A current transformer for switchboards needs its primary conductor: 500 A continuous, 15 kA for one second, 60,000 pieces a year. Taking the middle of the case as y = 0, it passes through round windows of 13.3 mm radius whose outer faces lie at y = ±27, and bolts at each end to a busbar 25 mm wide with an M10 hole 15 mm from its end; 135 mm of length is available. Two plastic half plugs close on it from above and below, each with 4.2 mm sockets on the centre line at y = -22.5 and y = -10, through which it must pass on a 300 N push either way, and an M3 ring lug is screwed to its upper face at y = 0.

Copper, 25 x 5 mm, matches the busbars, and its 25.2 mm diagonal, over the rounded edges, passes the 26.6 mm window. The section is 124 mm², 4.0 A/mm²; at the M3 hole it falls to 109 mm². That is a dense load, but the next standard width, 30 mm, doesn't pass the window.

It is stamped from 5 mm strip, the edges are rounded to 1 mm, and it is tinned for the bolted joints. The 11 mm holes lie at y = ±45, so a busbar's end stops 45 − 15 − 27 = 3 mm short of the case. Another 15 mm beyond each hole makes the length 120 mm.

Pegs 4 mm across and 2 mm high are half-sheared from the bar, which takes no copper away. Each leaves a recess on the opposite face, so the upper and lower pegs use different sockets. One peg alone carries 300 N at about 38 MPa.

The model, in OpenSCAD:

```openscad
// Bar.

$fn = 96;

BAR_W = 25;
BAR_T = 5;
BAR_L = 120;
BAR_R = 1;
BOLT_D = 11;
BOLT_Y = BAR_L / 2 - 15;
PEG_D = 4;
PEG_H = 2;
PEGS = [[0, -22.5, -1], [0, -10, 1]];  // x, y, side that the peg stands on
TAP_D = 3;
TAP_Y = 0;
eps = 0.01;

module bar() {
    rotate([90, 0, 0])
        linear_extrude(BAR_L, center = true)
            offset(r = BAR_R)
                square([BAR_W - 2 * BAR_R, BAR_T - 2 * BAR_R], center = true);
}

module holes() {
    for (h = [[-BOLT_Y, BOLT_D], [BOLT_Y, BOLT_D], [TAP_Y, TAP_D]])
        translate([0, h[0], 0])
            cylinder(d = h[1], h = BAR_T + 2 * eps, center = true);
}

// Pegs on the bar (face = BAR_T) or their pockets behind (face = -BAR_T)
module pegs(face) {
    for (p = PEGS)
        translate([p[0], p[1], p[2] * (face + PEG_H - eps) / 2])
            cylinder(d = PEG_D, h = PEG_H + eps, center = true);
}

// A half-sheared peg for each holder, which takes no copper away
difference() {
    union() {
        bar();
        pegs(BAR_T);
    }
    holes();
    pegs(-BAR_T);
}
```
